Each wheel of a small robot is driven through a piece that joins the gearmotor's shaft to a model-car wheel. Distances are from the gearbox's face, outward.

- Shaft: 4 mm, ending at 10, with a flat 1.5 from the axis over its last 7.
- Frame wall: outer face at 3, standing still.
- Wheel: hexagonal socket, 12.15 across flats, from 16 to its floor at 21.5. An M4 × 8 screw comes in from outside, through 3.7 mm of rim and washer.
- Torque up to 0.69 N m, both ways; radial load 50 N at 20.
- The wheel comes off often, the coupling seldom. Small hand tools only.
- 4,000 a year, dry use.

The wheel's standard hexagon decides the stock: 12 mm hexagon bar in brass C360, turned and drilled, with the driving flats left as drawn. The hexagon stays 6 mm long; the rest is turned to 11.5 mm.

At 18 mm long, the coupling reaches from the socket's floor at 21.5 back to 3.5, which is 0.5 mm clear of the wall. The shaft's bore is 6.5 mm deep and flat-bottomed. Pushed home, the shaft's end stops there and sets this gap without a gauge.

An M3 set screw, 3.5 mm from the inner end, bears on the shaft's flat. At the outer end, the M4 screw reaches 4.3 mm in and, less the 0.3 mm countersink, engages 4 mm, equal to its diameter, in a thread 6.5 mm deep. Between the two bores 3.5 mm of brass stays solid. The hexagon's corners are chamfered as a lead-in for the wheel.

CAD program (build123d, mm):

```python
"""Coupling: its axis is Z, its inner end at z = 0 lies 3.5 mm from the gearbox's face, and +Z points outward to the wheel."""

from build123d import *

M3 = 3
M4 = 4
M4_PITCH = 0.7
RAIL_T = 3
EDGE = 0.3  # broken edges and lead-ins
SHAFT_D = 4
SHAFT_L = 10
HEX_AF = 12
HEX_L = 6
COUPLING_L, COUPLING_D, COUPLING_GAP = 18, 11.5, 0.5
COUPLING_TAP, COUPLING_DRILL = 6.5, 8
GRUB_AT = 3.5
COUPLING_OUT = RAIL_T + COUPLING_GAP  # from the gearbox's face
COUPLING_BORE_L = SHAFT_L - COUPLING_OUT  # the shaft's end stops on the bore's floor, which sets the gap to the frame wall, RAIL_T thick
UP = (Align.CENTER, Align.CENTER, Align.MIN)

with BuildPart() as coupling:
    Cylinder(COUPLING_D / 2, COUPLING_L - HEX_L, align=UP)
    chamfer(coupling.edges().sort_by(Axis.Z)[0], EDGE)
    with BuildSketch(Plane.XY.offset(COUPLING_L)):
        RegularPolygon(HEX_AF / 2, 6, major_radius=False)
    extrude(amount=-HEX_L)
    with BuildSketch(Plane.XZ):  # lead-in on the hexagon's corners
        Polygon((HEX_AF / 2 - EDGE, COUPLING_L), (HEX_AF, COUPLING_L), (HEX_AF, COUPLING_L - HEX_AF / 2 - EDGE), align=None)
    revolve(axis=Axis.Z, mode=Mode.SUBTRACT)
    with Locations((0, 0, COUPLING_L)):
        CounterSinkHole(M4 / 2, M4 / 2 + EDGE, COUPLING_TAP, 90)
        Hole((M4 - M4_PITCH) / 2, COUPLING_DRILL)
    with Locations(Plane.XY.reverse()):
        CounterSinkHole(SHAFT_D / 2, SHAFT_D / 2 + EDGE, COUPLING_BORE_L, 90)
    with BuildSketch(Plane.XZ), Locations((0, GRUB_AT)):
        Circle(M3 / 2)
    extrude(amount=-COUPLING_D, mode=Mode.SUBTRACT)

result = coupling.part
```
